This is the tub of a palm-sized robot car; the chassis drops into it from above. Heights are above the floor, lengths from mid-axle (plus is rearward), widths from the centre.
- Frame: 50 × 70.5 mm, corners 4.5, underside at 20.6. Two round-ended tongues, 14.6 wide about the axle (height 13), fill 16.9 to 18.4 each side. Cheeks beside them pull outward at 16.8 with up to 70 N; a hand may squeeze the tongues inward.
- Wheels: 26 diameter over the tyres, at 19 to 25. Pinions: 4.4 diameter, at +13.9, height 13, 18 to 21 out; their motors need air from below.
- Four 1.7 mm screws from below at (±7.35, −28.5) and (±8.2, 28.5), 3.2 heads seated at 19.4.
- Snap-in skids at ±28.3: 2.9 stem, 5 head, 3.5 grip; seats at 3.7 front, 2.2 rear; each may bear 100 N.
- Four 4 × 3 sensors look down at −21, pitch 8.4. They hang from the floor board, underside at 5.6, which also closes the cell's bay, 28 long about −9.4.
- Motor retainer: two screws on the centreline at +9.9 and +17.9, their 3.2 heads reaching down to 3.5.
- Nose panel: 42.4 wide from 11.3 up; tab 10.8 wide down to 6.6.
- Speaker: 13 diameter, inside the rear wall, height 12.6.
- 20,000 a year.

The wheels go on from the sides; everything else arrives from above or below, so I let the openings run the same way. The slots for the tongues and the nose panel reach the rim, and the wheel wells and screw wells open downward. The ABS moulding then needs a single slide, for the speaker's slots.

Walls and floor are 1.8 mm, but only 1.1 mm remains under the two pockets for the retainer's screws. The wells have a 14.3 mm radius, 1.3 mm clear of the tyres. Their 1.5 mm walls stand beside each tongue and take the cheeks' outward pull. A ledge 3.4 mm high on the floor rises behind each tongue's tip, which ends at 5.7 mm, and backs it against a squeeze.

The front skid's seat is 1.5 mm higher than the rear one. There the floor steps up at its full thickness and is tied to the two screw tubes beside it, so a hand on the nose does not bear on a thin spot.

Sensor windows of 5.2 × 4.2 mm leave 0.6 mm all round. Eleven floor slots vent the motors. A shallow upright groove marks each side.

CAD program (CadQuery, mm):

```python
"""Lower shell."""

import math
import cadquery as cq

SIDES = (1, -1)
DRAFT, RIB_DRAFT = 1.0, 0.5
LEAN = math.tan(math.radians(DRAFT))
RIB_LEAN = math.tan(math.radians(RIB_DRAFT))
GAP = 0.1  # between mouldings that nest
WIDTH = 50
LENGTH = 70.5
CORNER_R = 4.5
BOTTOM = 2.2
BOTTOM_R = 4
BAND_Z = 20.6
EDGE_R = 0.5  # blend round the wheel wells
LOWER_WALL, WELL_WALL, RIB = 1.8, 1.5, 1.2
FLOOR = BOTTOM + LOWER_WALL
WELL_X, WELL_R = 18.4, 14.3
GROOVE_Y, GROOVE_W, GROOVE_TOP, GROOVE_DEPTH, GROOVE_X = -20.3, 1.6, 12.5, 0.5, 20
WINDOW_X, WINDOW_Y, WINDOW_Z = 21.3, 11.3, 10.4  # where the pinion comes through the well
PANEL_W, PANEL_Z, PANEL_R = 42.4, 11.3, 4
TAB_W, TAB_Z, TAB_R, TAB_FILLET = 10.8, 6.6, 2.8, 1.3
PANEL_BACK = -33.15
FLANGE = 1.0
FLANGE_TOP = 12.6
AXLE_Z = 13
TONGUE_R = 7.3
LEDGE = (1.5, 8, 3.4)
MODULE = 0.3
WHEEL_TEETH = 80
PINION_TEETH = 12
PINION_SHIFT = 1 / 3
MOTOR_Y = MODULE * ((WHEEL_TEETH + PINION_TEETH) / 2 + PINION_SHIFT)
WHEEL_X = 19
CAN_X = 15.2
POST_END = 5.2
POST_PITCH = 8
POSTS = [(0, MOTOR_Y + s * POST_PITCH / 2) for s in SIDES]
RETAINER_T = 0.3
HEAD_D = 3.2
HEAD_H = 1.4
CLEAR_D = 2.0
CASE_SCREWS = [(s * x, y) for x, y in ((7.35, -28.5), (8.2, 28.5)) for s in SIDES]
TUBE_D = 5.8
TUBE_BORE = 3.7
TUBE_SEAT = BAND_Z - RIB
SKID_Y, SKID_D, SKID_HOLE, SKID_GRIP = 28.3, 5, 3, 3.5
SKID_LIFT = 1.5  # of the front skid: the tyres still carry the car when it crosses the edge of a 1 mm pad
SKID_RECESS, SKID_TIE = SKID_D + 2 * GAP, 3  # the floor steps up over the front skid's head, and is tied to the screw tubes beside it
SKID_SEATS = [(-SKID_Y, BOTTOM + SKID_LIFT), (SKID_Y, BOTTOM)]  # y, z
SPEAKER_Y = 33.1
SPEAKER_Z = 12.6
GRILLE_W, GRILLE_LS, GRILLE_PITCH = 1.2, (4, 8.5, 10, 8.5, 4), 2.3
VENTS, VENT_Y, VENT_L = 11, 22.8, 4.4  # in the floor, behind the motors
FLOOR_BOARD_Z = 5.6
FLOOR_PITCH = 8.4
FLOOR_EYES = [((k - 1.5) * FLOOR_PITCH, -21) for k in range(4)]
FLOOR_EYE = (4, 3, 2)  # Sharp GP2S700HCP, at its best 3 mm from the paper
CELL_L = 27
CELL_Y = -9.4
CELL_ROOM = 0.5  # all round the cell, for the pouch's tolerance
BAY_L = CELL_L + 2 * CELL_ROOM


def plan(inset):
    """The body's outline, drawn in by inset."""
    return cq.Sketch().rect(WIDTH - 2 * inset, LENGTH - 2 * inset).vertices().fillet(CORNER_R - inset)


def discs(points, d, z, height):
    return cq.Workplane("XY", origin=(0, 0, z)).pushPoints(points).circle(d / 2).extrude(height)


def flared_discs(points, d, z, height):
    """Discs of diameter d at z that widen by the ribs' draft, up or down."""
    run = abs(height)
    cone = cq.Solid.makeCone(
        d / 2, d / 2 + run * RIB_LEAN, run, cq.Vector(0, 0, z), cq.Vector(0, 0, math.copysign(1, height))
    )
    return cq.Workplane("XY").pushPoints(points).eachpoint(lambda loc: cone.moved(loc))


def patches(points, w, l, z, height, taper=0):
    return cq.Workplane("XY", origin=(0, 0, z)).pushPoints(points).rect(w, l).extrude(height, taper=taper)


def paired(x, y):
    return [(x, y), (-x, y)]


def gate_shape(x, at, r, run, slope=LEAN):
    """A round end of radius r about `at`, with sides that run up (or down) by `run` and open by slope."""
    u, v = at
    flare = r + abs(run) * slope
    return (
        cq.Workplane("YZ", origin=(x, 0, 0))
        .moveTo(u - r, v)
        .threePointArc((u, v - math.copysign(r, run)), (u + r, v))
        .lineTo(u + flare, v + run)
        .lineTo(u - flare, v + run)
        .close()
    )


def tub(inset):
    """The lower body without its wells, drawn in by inset."""
    height = BAND_Z - BOTTOM - inset
    return (
        cq.Workplane("XY", origin=(0, 0, BOTTOM + inset))
        .placeSketch(plan(inset + height * LEAN), plan(inset).moved(cq.Location((0, 0, height))))
        .loft(ruled=True)
        .faces("<Z")
        .edges()
        .fillet(BOTTOM_R - inset)
    )


def wells(grow):
    flank = [(WELL_X - grow + (z - BAND_Z) * LEAN, z) for z in (-WIDTH, WIDTH)]
    outboard = (
        cq.Workplane("XZ")
        .polyline([*flank, (WIDTH, WIDTH), (WIDTH, -WIDTH)])
        .close()
        .extrude(WIDTH, both=True)
    )
    return (
        gate_shape(WIDTH / 4, (0, AXLE_Z), WELL_R + grow, -AXLE_Z)
        .extrude(WIDTH / 2)
        .intersect(outboard)
        .mirror("YZ", union=True)
    )


def on_well_rim(edge):
    """Whether an edge is where a wheel well meets the outside, below the band."""
    c = edge.Center()
    outside = abs(c.x) > 0.45 * WIDTH or c.z < BOTTOM + GAP
    return outside and abs(c.y) < WELL_R + EDGE_R and c.z < BAND_Z - GAP


def lower_skin():
    """The outside of the lower shell, with all that is sunk into it from below."""
    grooves = (
        gate_shape(GROOVE_X, (GROOVE_Y, GROOVE_TOP - GROOVE_W / 2), GROOVE_W / 2 - 0.05, -GROOVE_TOP, LEAN * 0.6)
        .extrude(WIDTH / 4)
        .mirror("YZ", union=True)
        .cut(tub(GROOVE_DEPTH))
    )
    skin = tub(0).cut(wells(0))
    skin = skin.edges().filter(on_well_rim).fillet(EDGE_R)
    return (
        skin.cut(grooves)
        # Screw wells and the raised seat of the front skid
        .cut(flared_discs(CASE_SCREWS, TUBE_BORE, TUBE_SEAT, BOTTOM - TUBE_SEAT))
        .cut(discs([(0, -SKID_Y)], SKID_RECESS, BOTTOM, SKID_LIFT))
    )


def panel_opening(grow, y, depth):
    half, tab, top = PANEL_W / 2 + grow, TAB_W / 2 + grow, BAND_Z + grow
    low, end = PANEL_Z - grow, TAB_Z - grow
    right = [(half, top), (half - (top - low) * LEAN, low), (tab, low), (tab - (low - end) * LEAN, end)]
    panel = (
        cq.Workplane("XZ", origin=(0, y, 0))
        .polyline([*right, *[(-x, z) for x, z in right[::-1]]])
        .close()
        .extrude(depth)
    )
    for corner, r in zip(right[1:], (PANEL_R + grow, TAB_FILLET - grow, TAB_R + grow)):
        panel = (
            panel.edges("|Y")
            .filter(lambda e: math.dist((abs(e.Center().x), e.Center().z), corner) < 0.01)
            .fillet(r)
        )
    return panel


def grille():
    """Slots in the rear wall, in front of the speaker"""
    slots = cq.Workplane("XZ", origin=(0, SPEAKER_Y, 0))
    for k, length in enumerate(GRILLE_LS, -(len(GRILLE_LS) // 2)):
        slots = slots.pushPoints([(k * GRILLE_PITCH, SPEAKER_Z)]).slot2D(length, GRILLE_W, 90)
    return slots.extrude(-3)


room = tub(LOWER_WALL).cut(wells(WELL_WALL))
# Screw tubes, two with a stop for the panel; bosses for the skids, the front one on a step of the floor; rails under the floor board, room for the retainer's screws
room = room.cut(flared_discs(CASE_SCREWS, TUBE_D, BAND_Z, BOTTOM - BAND_Z))
stops = [(x, PANEL_BACK + FLANGE + 1) for x, y in CASE_SCREWS if y < 0]
room = room.cut(patches(stops, RIB, 2, BOTTOM, FLANGE_TOP - BOTTOM, RIB_DRAFT))
for y, seat in SKID_SEATS:
    room = room.cut(discs([(0, y)], SKID_D, seat, SKID_GRIP))
step = (
    cq.Workplane("XY", origin=(0, -SKID_Y, BOTTOM))
    .placeSketch(cq.Sketch().circle(SKID_RECESS / 2 + RIB).rect(2 * CASE_SCREWS[0][0], SKID_TIE).clean())
    .extrude(SKID_LIFT + LOWER_WALL, taper=DRAFT)
)
room = (
    room.cut(step)
    .cut(patches(paired(FLOOR_PITCH, CELL_Y), RIB, BAY_L, FLOOR, FLOOR_BOARD_Z - GAP - FLOOR))
    .union(discs(POSTS, HEAD_D + 1, FLOOR, POST_END - RETAINER_T - HEAD_H - 2 * GAP - FLOOR))
)

window_w, window_h = WINDOW_X - CAN_X, BAND_Z - WINDOW_Z
window = (
    cq.Workplane("XY", origin=((CAN_X + WINDOW_X) / 2, WINDOW_Y + 3, WINDOW_Z))
    .rect(window_w, 6)
    .workplane(offset=window_h)
    .rect(window_w + 2 * window_h * RIB_LEAN, 6 + 2 * window_h * RIB_LEAN)
    .loft(ruled=True)
)
openings = (
    gate_shape(CAN_X, (0, AXLE_Z), TONGUE_R + GAP, BAND_Z - AXLE_Z)
    .extrude(WHEEL_X - CAN_X)
    .union(window)
    .mirror("YZ", union=True)
    .union(panel_opening(GAP, PANEL_BACK + FLANGE / 2, 4))
)

shell = (
    lower_skin()
    .cut(room)
    .cut(openings)
    .union(patches(paired(WELL_X - WELL_WALL - LEDGE[0] / 2, 0), *LEDGE[:2], FLOOR, LEDGE[2], RIB_DRAFT))
)
# Holes in the bottom
shell = shell.cut(discs(CASE_SCREWS, CLEAR_D, TUBE_SEAT, RIB))
for y, seat in SKID_SEATS:
    shell = shell.cut(flared_discs([(0, y)], SKID_HOLE, seat, SKID_GRIP))
eyes = patches(FLOOR_EYES, FLOOR_EYE[0] + 1.2, FLOOR_EYE[1] + 1.2, BOTTOM, LOWER_WALL).edges("|Z").fillet(0.5)
vents = (
    cq.Workplane("XY", origin=(0, VENT_Y, BOTTOM))
    .rarray(GRILLE_PITCH, 1, VENTS, 1)
    .slot2D(VENT_L, GRILLE_W, 90)
    .extrude(LOWER_WALL)
)
shell = shell.cut(eyes).cut(vents).cut(grille())

result = shell
```
